A robot's control units and its forward laser scanner need one carrier that is loaded on the bench and dropped in. The datum is the top of four M6 supports at x ±136, y ±44 mm; +y points forward.

- Four drives at x -114, -83, -52 and -21, and a safety controller at x 18: each has two M4 screws at y ±46. The drives are 30 mm wide, the controller 45 mm.
- Circuit board, 108 x 88 mm, centred at x 96, on M3 posts at ±49, ±39 mm from its middle.
- Scanner: back at y 60; four M3 screws at x ±18, 40 and 60 mm up. Its lead passes back through a grommet for a 20 mm hole at x 50, 32 mm up.
- A drip lid is screwed on at x ±100, y 57, 135 mm up.
- About 2 kg in all; 500 a year.

The units want a floor, the scanner and the lid want an upright wall in front of them. I bend both from one 3 mm mild steel blank, laser-cut and powder coated, so scanner and supports keep their places without a joint between them.

The units fill 279 mm side by side. The floor is 304 mm wide inside, which leaves the left supports' screw heads free beside the first drive; on the right they lie under the edge of the raised board, which is fitted after them. Low side walls stiffen the floor.

The front flange is 289 mm wide and 143 mm high above the supports. It takes the scanner on four 3.4 mm holes, the lid on two 4.5 mm holes near its top, and the grommet in a 20.2 mm hole, which allows for the paint.

Three millimetres of sheet hold too few turns of M4, so the drives and the controller get clinch nuts. The light board's M3 posts go straight into tapped holes. The right-hand pair at x 145 ends under 3 mm from where the side wall's bend begins, and about 6 mm, twice the sheet, is usual: cut in the flat blank, these two would be pulled oval. I therefore leave them out of the laser's cut. After bending they are drilled 2.5 mm from below, through a jig pinned in the left-hand pair so that all four fit the board, and tapped M3. The five front holes for clinch nuts end 5.3 mm from the front flange's bend, a little short as well, and a clinch nut holds only in a round hole: they are to be gauged on the first bent tray and, if they are oval, cut at 5 mm and drilled out to 5.4 mm after bending. The program draws the finished tray, with all these holes at full size. In the blank's drawing the right-hand M3 pair is therefore taken out, and the left-hand pair is cut at 2.5 mm, not 3.

CAD program (CadQuery, mm):

```python
"""Electronics tray, drawn half a turn about Z from the brief: its front points to -Y, and the brief's +x is -X here.
The supports' tops lie at z 111 and their middle at y -324; z 0 is the ground that the robot runs on. The tall flange carries the scanner and the drip lid."""

import cadquery as cq

SHEET_T, SHEET_BEND = 3, 3
TRAY_Z, TRAY_W, TRAY_LOW = 111, 307, 150  # underside, between the walls' middles, level of the low walls' top edge
PILLAR_YS = (280, 368)
SHELF_PILLAR_X = 136
FRONT_TRAY_Y = (268, 378)
BAFFLE_TOP = 254
LID_SCREW = (100, 246)
GROMMET, GROMMET_X = (20, 15, 25, 2), 50  # hole, bore, flange, its thickness: the scanner's plug passes through it
DRIVE_BOLTS = 92
DRIVE_X, DRIVE_PITCH = -114, 31  # the first drive, and the pitch of the bus plugs that are sold with the drives
DRIVE_XS = [DRIVE_X + k * DRIVE_PITCH for k in range(4)]
RELAY_X = 18
RACK_Y = 324
MOTION_X = 96
MOTION_BOLTS = (98, 78)
SCANNER_FOOT_Z, SCANNER_BODY, SCANNER_BOLTS = 143, 36, (36, 20)  # it scans 193 above the floor, under the 200 of ISO 3691-4
PASS = {3: 3.4, 4: 4.5, 5: 5.5, 6: 6.6, 8: 9, 10: 11}  # clearance holes, ISO 273
CLINCH = {4: (5.4, 7.9), 5: (6.4, 8.7)}  # self-clinching nuts: shank, body

SIDES = (-1, 1)  # left, right
SHELF_PILLAR_SPOTS = [(s * SHELF_PILLAR_X, y) for y in PILLAR_YS for s in SIDES]
LID_SPOTS = [(s * LID_SCREW[0], LID_SCREW[1]) for s in SIDES]


def trough(width, z, radius):
    """A block as long as the tray, from z up, with its lower long edges rounded."""
    return (
        cq.Workplane("XY", origin=(0, far, z))
        .box(width, near - far, TRAY_LOW - TRAY_Z, centered=(True, False, False))
        .edges("|Y and <Z")
        .fillet(radius)
    )


def upright(y, top):
    """A flange bent up from a tray's floor, where that ends at y."""
    outer = SHEET_BEND + SHEET_T
    return (
        cq.Workplane("YZ")
        .moveTo(y + 1, TRAY_Z)
        .lineTo(y, TRAY_Z)
        .tangentArcPoint((y - outer, TRAY_Z + outer), relative=False)
        .lineTo(y - outer, top)
        .lineTo(y - SHEET_BEND, top)
        .lineTo(y - SHEET_BEND, TRAY_Z + outer)
        .tangentArcPoint((y, TRAY_Z + SHEET_T), relative=False)
        .lineTo(y + 1, TRAY_Z + SHEET_T)
        .close()
        .extrude(TRAY_W / 2 - 3 * SHEET_T, both=True)
        .edges("|Y and >Z")
        .fillet(5)
    )


def rack_screw_spots():
    return [(x, RACK_Y + s * DRIVE_BOLTS / 2) for x in (*DRIVE_XS, RELAY_X) for s in SIDES]


near, far = (-y for y in FRONT_TRAY_Y)
pan = (
    trough(TRAY_W + SHEET_T, TRAY_Z, SHEET_BEND + SHEET_T)
    .cut(trough(TRAY_W - SHEET_T, TRAY_Z + SHEET_T, SHEET_BEND))
    .edges("|X and >Z")
    .fillet(5)
    .union(upright(far, BAFFLE_TOP))
)

floor = cq.Workplane("XY", origin=(0, 0, TRAY_Z))
for d, spots in ((PASS[6], SHELF_PILLAR_SPOTS), (CLINCH[4][0], rack_screw_spots())):
    pan = pan.cut(floor.pushPoints([(-x, -y) for x, y in spots]).circle(d / 2).extrude(SHEET_T))
# M3 threads are drawn at 3; the pair beside the wall is drilled and tapped after bending
pan = pan.cut(
    cq.Workplane("XY", origin=(-MOTION_X, -RACK_Y, TRAY_Z))
    .rarray(*MOTION_BOLTS, 2, 2)
    .circle(3 / 2)
    .extrude(SHEET_T)
)

pan = pan.cut(
    cq.Workplane("XZ", origin=(0, far, SCANNER_FOOT_Z + SCANNER_BODY / 2))
    .rarray(*SCANNER_BOLTS, 2, 2)
    .circle(PASS[3] / 2)
    .extrude(10)
)
flange = cq.Workplane("XZ", origin=(0, far, 0))
pan = pan.cut(flange.pushPoints(LID_SPOTS).circle(PASS[4] / 2).extrude(10))
# way for the scanner's lead, with room for the paint
pan = pan.cut(flange.pushPoints([(-GROMMET_X, SCANNER_FOOT_Z)]).circle(GROMMET[0] / 2 + 0.1).extrude(10))

result = pan
```
